In a turning litter drum, clumps of up to 50 mm fall through a mouth into the waste bin while the drum is upside down. On the way back they must slide out sideways, towards −x, into a bag. This piece lines the mouth, guides them, carries the flap and holds the bag's drawstring neck.

Datum: 156 mm above the drum's axis, mid-length; y along the axis, z up.

- Bin floor: 2.8 thick, upper face at radius 150 about the drum's axis at mid-length, falling evenly to 149 at the opening's ends. Opening 226 long, 77 wide at its ends and 79 at mid-length, made by two shells that close on it from both ends.
- Flap: 217 long, reaching 75 from a 3 mm rod at x = 6, z = 60. It hangs 50° below level towards −x when shut, and must stop level when open. Its knuckles end at y = ±107; when it is open, their heels reach 8 past the rod's axis towards +x, with a flat underside 3.8 below that axis.
- Bin cover: inside face at z = 82 in the middle.

Bag and waste weigh 3 kg. Wet waste, washing. 100,000 a year.

One PP moulding can be chute, hinge and bag holder, with few joints for waste to get into. A mouth of 72 × 220 mm lets a 50 mm clump through with room to turn.

Over it stands a hood with 2.2 mm walls, closed at +x and open towards −x. Upside down it catches the clumps; turned back, they slide out under the flap. Its roof, 56 mm high, also stops the open flap. The shut flap rests on the flange. Two lugs hold the rod with a light press.

The bag's neck goes over the hood. An 11 mm lip leaves a groove beneath for the drawstring, and two hooks take its loops. Tabs under the bin's floor at both ends, and the flange above, trap the piece as the shells close, without screws.

The core rises through the mouth and meets the cavity along the cheeks' edges, which lean 4° so that the steel shuts cleanly. Side pins form the rod's holes.

CAD program (build123d, mm):

```python
"""Mouth frame."""

import math
from build123d import *

RIB = 1.5
DRAFT = 1
FINE = 0.6
SHUT_OFF = 4
GLOBE_R, GLOBE_WALL, HUB_FLAT = 241, 2.8, 60
SKIN = [(640, 11), (250, 24), (63, 87)]  # arcs from the waist to the end wall: radius, and the slope at which each ends
BIN_R = 144
LEDGE = 4
BIN_DRAFT = 2.1
PRESS = 0.09
MOUTH_W, MOUTH_L, MOUTH_T, MOUTH_TOP, MOUTH_DEEP = 72, 220, 2.2, 156, 13
HOOD_R, CHEEK_R, BAG_LIP, HOOK_Y, HOOK_W, HOOK_L = 22, 32, 11, 96, 14, 11
FLAP_X = 6
FLAP_HUB = 3.8
FLAP_W = 75
FLAP_L = 217
FLAP_SLOPE = 50
LUG_T, LUG_IN = 4.2, 107.4
ROD_D = 3
UP = (0, 0, 1)
DOWN = (0, 0, -1)
BACK = (0, 1, 0)
SIDES = (-1, 1)


def sin(a):
    return math.sin(math.radians(a))


def cos(a):
    return math.cos(math.radians(a))


def tan(a):
    return math.tan(math.radians(a))


def across(y):
    """Sketch plane square to Y: its x is X, its y is Z."""
    return Plane.XZ.offset(-y)


def post(at, way, d, length, draft=FINE):
    """A round boss or core pin, d across at its start, that narrows along way."""
    plane = Plane(at, z_dir=way)
    return Solid.make_cone(d / 2, d / 2 - length * tan(draft), length, plane) if draft else Solid.make_cylinder(d / 2, length, plane)


def block(xs, ys, zs, way=UP, draft=FINE, r=0, end=0):
    """A rib, pad or pocket between the given limits that narrows along way; r rounds its corners, end the edges of its far face."""
    spans, k = (sorted(xs), sorted(ys), sorted(zs)), [abs(v) for v in way].index(1)
    origin = [sum(s) / 2 for s in spans]
    origin[k] = spans[k][way[k] < 0]
    length, w, h = (spans[(k + i) % 3][1] - spans[(k + i) % 3][0] for i in range(3))
    plane = Plane(origin, x_dir=[int(i == (k + 1) % 3) for i in range(3)], z_dir=way)
    with BuildPart() as p:
        for at, less in ((0, 0), (length, length * tan(draft))):
            with BuildSketch(plane.offset(at)):
                if 2 * r >= min(w, h):
                    SlotOverall(max(w, h) - 2 * less, min(w, h) - 2 * less, rotation=90 * (h > w))
                elif r:
                    RectangleRounded(w - 2 * less, h - 2 * less, r - less)
                else:
                    Rectangle(w - 2 * less, h - 2 * less)
        loft(ruled=True)
        if end:
            fillet(faces().sort_by(Axis(origin, way))[-1].edges(), end)
    return p.part


def prism(points, plane, length):
    """A polygon, drawn out along the plane's normal."""
    return Solid.extrude(plane * Face(Wire.make_polygon(points)), plane.z_dir * length)


def skin_arcs():
    r, y, start = GLOBE_R, 0, 0
    for radius, end in SKIN:
        centre = (r - radius * cos(start), y - radius * sin(start))
        yield centre, radius, start, end
        r, y, start = centre[0] + radius * cos(end), centre[1] + radius * sin(end), end


def skin(slope, inset=0):
    """(radius, y) of the point where the skin has that slope."""
    (r, y), radius = next((c, radius) for c, radius, start, end in skin_arcs() if slope <= end)
    return r + (radius - inset) * cos(slope), y + (radius - inset) * sin(slope)


def end_wall(r, inset=0):
    """Distance from the waist to the shallow cone that closes each end."""
    r0, y0 = skin(SKIN[-1][1], inset)
    return y0 + (r0 - max(r, HUB_FLAT)) / tan(SKIN[-1][1])


FLAP_Z = FLAP_W * sin(FLAP_SLOPE) + FLAP_HUB * cos(FLAP_SLOPE)  # over the flange, on which its edge rests
HOOD_H = FLAP_Z - FLAP_HUB


def hood_form(inside):
    """The hood as a solid, or the way through it: up through the mouth, round its back, and out between the cheeks."""
    wall, low = MOUTH_T * (not inside), -MOUTH_DEEP * inside
    at = lambda half, z: half - z * tan(FINE)
    w, length, roof, eave = MOUTH_W / 2, MOUTH_L / 2 + wall, HOOD_H - MOUTH_T + wall, FLAP_X + 2.3
    back = [(at(w + wall, low), low), (at(w + wall, roof), roof)]
    front = [(eave, roof), (eave, HOOD_H), (-at(w, HOOD_H), HOOD_H), (-at(w, low), low)] if inside else [(0.1 - w + roof * tan(SHUT_OFF), roof), (0.1 - w, low)]
    with BuildPart() as p:
        with BuildSketch(Plane.XZ):
            Polygon(*back, *front, align=None)
            fillet(vertices().sort_by_distance(back[1])[0], HOOD_R - MOUTH_T + wall)
            if not inside:
                fillet(vertices().sort_by_distance(front[0])[0], CHEEK_R)
        extrude(amount=length + 1, both=True)
        add(prism([(s * at(length, z), z) for s, z in ((-1, low), (1, low), (1, FLAP_Z), (-1, FLAP_Z))], Plane.YZ.offset(-MOUTH_W), 2 * MOUTH_W), mode=Mode.INTERSECT)
    return p.part


TAB_TOP = math.sqrt((BIN_R + LEDGE - GLOBE_WALL + BIN_DRAFT * (1 - (MOUTH_L / 2 + 8) / end_wall(BIN_R))) ** 2 - 10**2) - 0.15 - MOUTH_TOP


def mouth_windows():
    """The windows over the two tabs that hook under the bin's floor."""
    end = MOUTH_L / 2 + MOUTH_T
    flare = -TAB_TOP * tan(SHUT_OFF)
    return [block((-10.5 - flare, 10.5 + flare), (s * (end - 2), s * (end + 5.5 + flare)), (TAB_TOP, 0), DOWN, SHUT_OFF) & block((-20, 20), (s * (end + 0.05), s * (end + 10)), (TAB_TOP, 0), DOWN) for s in SIDES]


w, length = MOUTH_W / 2 + MOUTH_T, MOUTH_L / 2 + MOUTH_T
edge, stand = w + BAG_LIP, w + 3.3
with BuildPart() as p:
    # flange: the bag's neck goes over the hood, and its drawstring lies in the groove under this lip
    add(block((-edge, edge), (-length - BAG_LIP, length + BAG_LIP), (-MOUTH_T, 0), UP, DRAFT, BAG_LIP))
    for s in SIDES:  # hooks for the drawstring's loops
        ys = (s * HOOK_Y - HOOK_W / 2, s * HOOK_Y + HOOK_W / 2)
        add([block((-edge - HOOK_L, 1 - edge), ys, (-MOUTH_T, 0), UP, DRAFT, 2), block((0.2 - edge - HOOK_L, 3 - edge - HOOK_L), (ys[0] + 0.5, ys[1] - 0.5), (0, 5), UP, DRAFT, 1)])
    # collar, tabs, and ribs that stand on the bin's floor
    add(block((-w, w), (-length - 0.4, length + 0.4), (-MOUTH_DEEP, -MOUTH_T), DOWN, FINE, 3))
    add([block((-10, 10), (s * (length - 1), s * (length + 5)), (-MOUTH_DEEP, TAB_TOP), DOWN) for s in SIDES])
    floor = math.sqrt((BIN_R + LEDGE + BIN_DRAFT) ** 2 - (stand - RIB / 2) ** 2) - MOUTH_TOP
    add([block((s * stand - RIB / 2, s * stand + RIB / 2), (-length, length), (floor, -MOUTH_T), DOWN) for s in SIDES])
    add(hood_form(False))  # the cheeks end over the mouth's edge, where the core can reach them
    add([hood_form(True), *mouth_windows()], mode=Mode.SUBTRACT)
    for s in SIDES:  # lugs of the hinge
        with BuildSketch(across(s * (LUG_IN + LUG_T / 2))):
            with Locations((FLAP_X, FLAP_Z)):
                Circle(FLAP_HUB)
            Polygon((FLAP_X - 4.4, HOOD_H - MOUTH_T), (FLAP_X + 4.4, HOOD_H - MOUTH_T), (FLAP_X + 3.7, FLAP_Z + 0.8), (FLAP_X - 3.7, FLAP_Z + 0.8), align=None)
        extrude(amount=LUG_T / 2, both=True)
    add(post((FLAP_X, -FLAP_L, FLAP_Z), BACK, ROD_D - PRESS, 2 * FLAP_L, 0), mode=Mode.SUBTRACT)

result = p.part
```
